Each front wheel of an outdoor robot steers about an upright M10 kingpin, and this part joins the kingpin to the wheel's stub axle. The kingpin passes through a boss 25 mm in diameter and 44 high, with a bush flange of 24 x 1 mm on each end; with end play and a 0.5 mm shim the stack is 46.9 mm. The stub axle has a 16 mm spigot and a 26 mm collar, and its axis lies 3 mm below the boss's middle. The wheel's middle is 103 mm from the kingpin, and its hub begins at 63 mm. Over bumps the tyre pushes up with 1.35 kN. A steering arm joins at stub height, behind. Yearly need: 100.

Two legs and a web round the boss make a fork, which folds from one laser-cut strip of S355, 36 mm wide. The stub axle is welded into a 16.2 mm hole in the web.

The tyre's load pulls the legs apart sideways with 1,350 × 103 / 52 = 2.7 kN. Just above the stub's collar this bends the web with 2.7 kN × 16 mm = 43 N m. In 5 mm plate that is about 290 MPa, which S355 carries and S235 would not. In 4 mm plate it would be about 450 MPa, and the web would yield.

The web's inner face stands 21 mm from the kingpin. With an inside bend radius of 7.5 mm, the legs stay flat out to 13.5 mm, so the 24 mm flanges sit fully on them. The stub's hole is drilled after folding, so bending errors do not shift it.

The part in CadQuery (millimetres):

```python
"""Knuckle. A folded fork round the kingpin boss, with the shim under its upper leg; the wheel lies toward +x."""

import cadquery as cq

CLEAR = {3: 3.4, 4: 4.5, 5: 5.5, 6: 6.6, 8: 8.5, 10: 10.5}
BUSH_FLANGE = 1
SHIM = 0.5  # nominal: each gap is measured at assembly and filled from shims of 0.1 to 1
PLATE_T = 5
WHEEL_R = 165
ARM_Z = 168
END_PLAY = 0.4
BOSS_L = 44
KNUCKLE_GAP = BOSS_L + 2 * BUSH_FLANGE + END_PLAY
KNUCKLE_TOP = KNUCKLE_GAP / 2 + SHIM + PLATE_T
KNUCKLE_W, KNUCKLE_WEB_X, KNUCKLE_R, KNUCKLE_NOSE = 36, 21, 7.5, 15
STUB_SPIGOT_D = 16
STUB_HOLE = STUB_SPIGOT_D + 0.2

web, low = KNUCKLE_WEB_X + PLATE_T, -KNUCKLE_GAP / 2 - PLATE_T
height = KNUCKLE_TOP - low

# the space between the legs, rounded to the inside of the folds
inside = (
    cq.Workplane("XY", origin=(-KNUCKLE_NOSE, 0, low + PLATE_T))
    .box(KNUCKLE_NOSE + KNUCKLE_WEB_X, KNUCKLE_W, height - 2 * PLATE_T, centered=(False, True, False))
    .edges("|Y and >X")
    .fillet(KNUCKLE_R)
)

knuckle = (
    cq.Workplane("XY", origin=(-KNUCKLE_NOSE, 0, low))
    .box(KNUCKLE_NOSE + web, KNUCKLE_W, height, centered=(False, True, False))
    .edges("|Y and >X")
    .fillet(KNUCKLE_R + PLATE_T)
    .edges("|Z and <X")
    .fillet(14.5)
    .cut(inside)
)

# kingpin holes through both legs, then the stub hole in the web
knuckle = knuckle.faces(">Z").workplane(origin=(0, 0, 0)).hole(CLEAR[10])
knuckle = knuckle.faces(">X").workplane(origin=(0, 0, WHEEL_R - ARM_Z)).hole(STUB_HOLE, PLATE_T)

result = knuckle
```
